Behind one door of a machine's cabinet, eleven devices weighing about 10 kg in all are mounted and wired. Design what carries them.

Datum: the lower left of four M6 threads in the cabinet. The others are 565 mm to the right and 515 mm up. Left and right are as seen from behind the part, looking out through the door.

- The door opening runs from 29 mm left of the datum to 594 mm right, and from 128 mm below to 538 mm above. This part goes in through it, before the devices.
- Each device has two M5 screws, one above the other. Centres (right, up) and screw spacing:
  - (31, 365) and (416, 365): 256
  - (141, 425) and (516, 215): 126
  - (251, 415) and (516, 415): 146
  - (331, 435), (121, 195), (241, 195), (321, 195): 106
  - (291, 75): 76
- Devices are replaced from the front only.
- 12 a year.

Front-only access rules out loose nuts, so the plate itself must hold the threads. I make it from 5 mm S235: an M5 screw then has six turns, and devices can be changed without taking the plate out.

The outline is 615 × 545 mm. The door opening is 623 mm wide, so the plate passes straight in with 4 mm on each side, and it still reaches 25 mm beyond the fixing threads sideways and 15 mm up and down.

It is laser-cut, then the 22 device holes are drilled and tapped in a jig. The four fixing holes are 7.6 mm for M6, so the plate can settle on its uprights, which are welded in and never quite true. Corners are rounded by 4 mm for the hands that lift it in. Zinc plating protects it and, unlike paint, leaves the surface conductive for earthing.

The part in FreeCAD (millimetres):

```python
"""Control plate. The brief's datum is at x = 1459, z = 245, with +x to its right and +z up; the back is y = 0, and the devices sit on y = 5."""

import FreeCAD as App
import Part
from FreeCAD import Vector

CLEAR = {4: 4.5, 5: 5.5, 6: 6.6, 8: 9, 10: 11, 12: 13.5, 16: 17.5, 20: 22.5}


def grid(us, vs):
    return [(u, v) for u in us for v in vs]


def both(value, middle=0):
    return middle - value, middle + value


def row(pitch, count, middle=0):
    return [middle + pitch * (k - (count - 1) / 2) for k in range(count)]


CABINET_X = (705, 2105)
CABINET_MID = sum(CABINET_X) / 2
BOARD_W, BOARD_XS, BOARD_T, BOARD_Z = 615, both(336.5, CABINET_MID), 5, (230, 775)  # one mounting plate behind each door
STILES = [x for middle in BOARD_XS for x in both(BOARD_W / 2 - 25, middle)]
BOARD_SCREWS = grid(STILES, (245, 760))
ISOLATOR_AT = (1975, 460)
AMPLIFIER_XS = row(105, 5, 1025)
EAR = 8
STRIP_XS = (1020, 1750)  # the 200 V strip, the 24 V strip
SWITCHGEAR = {  # places on the mounting plates; width, height, depth
    "Servo amplifier": (grid(AMPLIFIER_XS, [585]), 90, 280, 200), "Braking resistor": ([(1338, 585)], 50, 280, 80), "Motion controller": ([(1490, 610)], 90, 240, 170),
    "Safety controller": ([(1600, 670)], 90, 110, 120), "Power supply": ([(1710, 660)], 85, 130, 130), "Supply breaker": ([(1790, 680)], 40, 90, 70), "Mains filter": ([(1875, 610)], 80, 240, 110),
    "Circuit breaker": ([(1975, 660)], 80, 130, 90), "Isolator": ([ISOLATOR_AT], 80, 110, 90), "Contactor": (grid((1580, 1700, 1780), [440]), 55, 90, 110), "Terminal strip": (grid(STRIP_XS, [320]), 400, 60, 55)}


def around(centres, points):
    return [(x + u, y + v) for x, y in centres for u, v in points]


def span(u0, u1, v0, v1, radius):
    plate = Part.makeBox(u1 - u0, BOARD_T, v1 - v0, Vector(u0, 0, v0))
    corners = [e for e in plate.Edges if e.BoundBox.YLength > BOARD_T / 2]
    return plate.makeFillet(radius, corners)


def circles(points, d):
    return [Part.makeCylinder(d / 2, BOARD_T, Vector(x, 0, z), Vector(0, 1, 0)) for x, z in points]


def switchgear_screws(name):
    places, _, height, _ = SWITCHGEAR[name]
    return around(places, grid([0], both(height / 2 + EAR)))


middle = BOARD_XS[1]

own = lambda points: [(x, z) for x, z in points if abs(x - middle) < BOARD_W / 2]
part = span(*both(BOARD_W / 2, middle), *BOARD_Z, 4)
holes = circles(own(BOARD_SCREWS), CLEAR[6] + 1)
holes += circles(own(p for name in SWITCHGEAR for p in switchgear_screws(name)), 5)

result = part.cut(holes)
Part.show(result)
```
